Four quarters, two left and two right, form the upper float of a 1,750 mm buoy. Datum: the float's axis and the keel's sole; x and y run along the two upright seams.

- Meets its neighbours on the planes x = 0 and y = 0, and the 9.5 mm polyethylene keel at z = 430, about 540 mm across. All seams are watertight.
- Deck near z = 1,170.
- Carries a tower on a flange with its top at z = 1,490 and radius 385. Two 36 mm post holes lie at radius 348, at 22.5 and 67.5 degrees.
- Half of a lifting eye: 62 mm hole at x = 800, z = 1,262. The whole lug enters a 60 mm jaw with 2 mm rims each side. Lifts reach 12 kN, mostly taken by steel rods inside.
- In the top, a 60 mm filling hole at radius 225 and 45 degrees, and five 9 mm holes for battery fixings: at radii 62, 103 and 167 on 45 degrees, and at radius 234 on 8.4 and 81.6 degrees.
- The moulding machine's limit is a 0.87 m³ box.
- 120 a year.

The box is 0.875 × 0.875 × 1.06 m, or 0.81 m³, so a quarter just suits the machine. It is rotationally moulded in HDPE, which welds to the keel, then trimmed at its three seams and drilled. The wall is 9.5 mm, matching the keel so that the seams can be dressed flush.

The tower's flange is 48 mm thick, about five walls, so that powder flows into it and coats both skins. Half a gusset along each upright seam braces it from the deck; two halves make a web 100 mm thick.

The half lug is 27 mm thick, which gives 54 mm when joined and 58 mm over the rims. Its crown has a 62 mm radius round the eye and leaves 31 mm of the hollow lug beyond the hole. The lug ends at radius 866, inside the hull's 875, so it does not catch on a quay.

The part in CadQuery (millimetres):

```python
"""Left quarter."""

import math
import cadquery as cq

HULL_R, HULL_WALL, HULL_TURN = 875, 9.5, -45
DECK_Z, DECK_CAMBER, DECK_EDGE = 1170, 10, 60
CHINE_Z, CHINE_EDGE = 680, 100
KEEL_R, KEEL_TOP_R, KEEL_TOP_Z, KEEL_BLEND, SOLE_EDGE = 250, 268, 475, 110, 20
TRUNK_R, TRUNK_BLEND, PEDESTAL_Z = 300, 30, 1490
FLANGE_R = 385
PEDESTAL_T = 48
FLANGE_BLEND = 16
PEDESTAL_EDGE = 17.5
GUSSET_T, GUSSET_EDGE, GUSSET_BLEND = 100, 20, 15
GUSSET_FOOT, GUSSET_HEAD = (850, 1178), (380, 1486)
LUG_T, LUG_R, LUG_TOP, LUG_CROWN, LUG_EDGE, LUG_BLEND = 54, 866, 1324, 62, 22, 12
GUSSET_ROOT, LUG_ROOT = (TRUNK_R / 2, DECK_Z - 90), (500, DECK_Z - 70)
LIFT_EYE = (800, 1262)
SEAM_Z = 430  # the shop moulds no box over 0.87 m3, so the one-piece float is a keel and four quarters, welded flush
EYE_HOLE = 62
FILL_R = 225
FILL_D = 60
BOLT_R = 348
BOLTS = 8
FLANGE_POST_D = 36
BATTERY = (330, 175, 215)
BATTERY_GAP = 104
STRAP_SCREW_X = 188
BATTERY_Y = (BATTERY_GAP + BATTERY[1]) / 2
WAVE_FIX = 62
COMPASS_X = 135
COMPASS_FIX = 32
RIVET_D = 9


def polar(radius, degrees):
    return radius * math.cos(math.radians(degrees)), radius * math.sin(math.radians(degrees))


def ring_of(radius, count, start=0):
    return [polar(radius, start + 360 * k / count) for k in range(count)]


def corners(x, y):
    """The places (+-x, +-y), without doubles."""
    return sorted({(i * x, j * y) for i in (-1, 1) for j in (-1, 1)})


def offset_corners(points, distance):
    """Each corner of a polyline moved to its left, with the way that it turns there (1 left, -1 right)."""
    moved, count = [], len(points)
    for k, point in enumerate(points):
        here = cq.Vector(*point[:2])
        before = (here - cq.Vector(*points[k - 1][:2])).normalized()
        after = (cq.Vector(*points[(k + 1) % count][:2]) - here).normalized()
        first, second = cq.Vector(-before.y, before.x), cq.Vector(-after.y, after.x)
        corner = here + (first + second) * (distance / (1 + first.dot(second)))
        moved.append(((corner.x, corner.y), math.copysign(1, before.cross(after).z)))
    return moved


def outline(points, inset=0):
    """A sketch through anticlockwise corners (x, y, radius), drawn in by inset."""
    moved = offset_corners(points, inset)
    places = [corner for corner, _ in moved]
    sketch = cq.Sketch().polygon(places + places[:1])
    for (corner, turn), point in zip(moved, points):
        nearest = cq.selectors.NearestToPointSelector((*corner, 0))
        sketch = sketch.reset().vertices(nearest).fillet(point[2] - inset * turn)
    return sketch.reset()


def round_body(side, inset=0, seam=225):
    """A solid about z from the corners (r, z, radius) of its side, bottom to top."""
    section = outline(side + [(-r, *rest) for r, *rest in reversed(side)], inset)
    half = section.push([(-HULL_R, PEDESTAL_Z / 2)]).rect(2 * HULL_R, 2 * PEDESTAL_Z, mode="s").reset()
    return (
        cq.Workplane("XZ")
        .placeSketch(half)
        .revolve(360, (0, 0, 0), (0, 1, 0))
        .rotate((0, 0, 0), (0, 0, 1), seam)
    )


def blended(body, addition, radius):
    """The two bodies joined, with a fillet along the line where they meet."""
    surface = addition.val()
    own_edges = cq.Compound.makeCompound(addition.edges().vals())

    def is_joint(edge):
        middle = cq.Vertex.makeVertex(*edge.positionAt(0.5).toTuple())
        return middle.distance(surface) < 0.01 and middle.distance(own_edges) > 0.01

    return body.union(addition).edges().filter(is_joint).fillet(radius)


HULL_SIDE = [(KEEL_R, 0, SOLE_EDGE), (KEEL_TOP_R, KEEL_TOP_Z, KEEL_BLEND), (HULL_R, CHINE_Z, CHINE_EDGE), (HULL_R, DECK_Z, DECK_EDGE), (TRUNK_R, DECK_Z + DECK_CAMBER, TRUNK_BLEND),
             (TRUNK_R, PEDESTAL_Z - PEDESTAL_T, FLANGE_BLEND), (FLANGE_R, PEDESTAL_Z - PEDESTAL_T, PEDESTAL_EDGE), (FLANGE_R, PEDESTAL_Z, PEDESTAL_EDGE)]
GUSSET_SIDE = [(*GUSSET_ROOT, 30), (GUSSET_FOOT[0], GUSSET_ROOT[1], 30), (*GUSSET_FOOT, 40), (*GUSSET_HEAD, 20), (GUSSET_ROOT[0], GUSSET_HEAD[1], 30)]
LUG_SIDE = [(*LUG_ROOT, 30), (LUG_R, LUG_ROOT[1], 30), (LUG_R - 2, LUG_TOP, LUG_CROWN), (LUG_ROOT[0], LUG_TOP, 30)]


def web(points, thickness, edge, inset):
    """A gusset or lug in the xz plane, with rounded edges."""
    return (
        cq.Workplane("XZ", origin=(0, thickness / 2 - inset, 0))
        .placeSketch(outline(points, inset))
        .extrude(thickness - 2 * inset)
        .faces("|Y")
        .edges()
        .fillet(edge - inset)
    )


def deck_body(inset):
    """The float with the two gussets and the lug that bound its first quarter."""
    gusset = web(GUSSET_SIDE, GUSSET_T, GUSSET_EDGE, inset)
    lug = web(LUG_SIDE, LUG_T, LUG_EDGE, inset)
    body = blended(round_body(HULL_SIDE, inset), gusset, GUSSET_BLEND + inset)
    body = blended(body, gusset.rotate((0, 0, 0), (0, 0, 1), 90), GUSSET_BLEND + inset)
    return blended(body, lug, LUG_BLEND + inset)


def quarter_box(stock=0):
    side = HULL_R + 50 + stock
    return cq.Workplane("XY", origin=(-stock, -stock, SEAM_Z - stock)).box(
        side, side, PEDESTAL_Z + 50 - SEAM_Z + stock, centered=False
    )


FLANGE_BOLTS = ring_of(BOLT_R, BOLTS, 180 / BOLTS)
STRAP_SCREWS = corners(STRAP_SCREW_X, BATTERY_Y)
COMPASS_SCREWS = [(COMPASS_X + x, 0) for x in (-COMPASS_FIX, COMPASS_FIX)]
SENSOR_SCREWS = corners(WAVE_FIX, 0) + COMPASS_SCREWS
DECK_NUTS = STRAP_SCREWS + SENSOR_SCREWS


def quarter_shell():
    return deck_body(0).intersect(quarter_box()).cut(deck_body(HULL_WALL).intersect(quarter_box(20)))


blank = quarter_shell()

lift_eye = (
    cq.Workplane("XZ", origin=(LIFT_EYE[0], LUG_T / 2, LIFT_EYE[1]))
    .circle(EYE_HOLE / 2)
    .extrude(LUG_T / 2)
)
flange_posts = (
    cq.Workplane("XY", origin=(0, 0, PEDESTAL_Z))
    .pushPoints(FLANGE_BOLTS[:2])
    .circle(FLANGE_POST_D / 2)
    .extrude(-(PEDESTAL_T + 1))
)

# the left quarter also has the fill hole and the tray's holes
top = cq.Workplane("XY", origin=(0, 0, PEDESTAL_Z)).transformed(rotate=(0, 0, -HULL_TURN))
fill_hole = top.center(FILL_R, 0).circle(FILL_D / 2).extrude(-(HULL_WALL + 2))
tray_holes = (
    cq.Workplane(top.plane)
    .pushPoints([(x, y) for x, y in DECK_NUTS if x > 0])
    .circle(RIVET_D / 2)
    .extrude(-(HULL_WALL + 2))
)

result = blank.cut(lift_eye).cut(flange_posts).cut(fill_hole).cut(tray_holes)
```
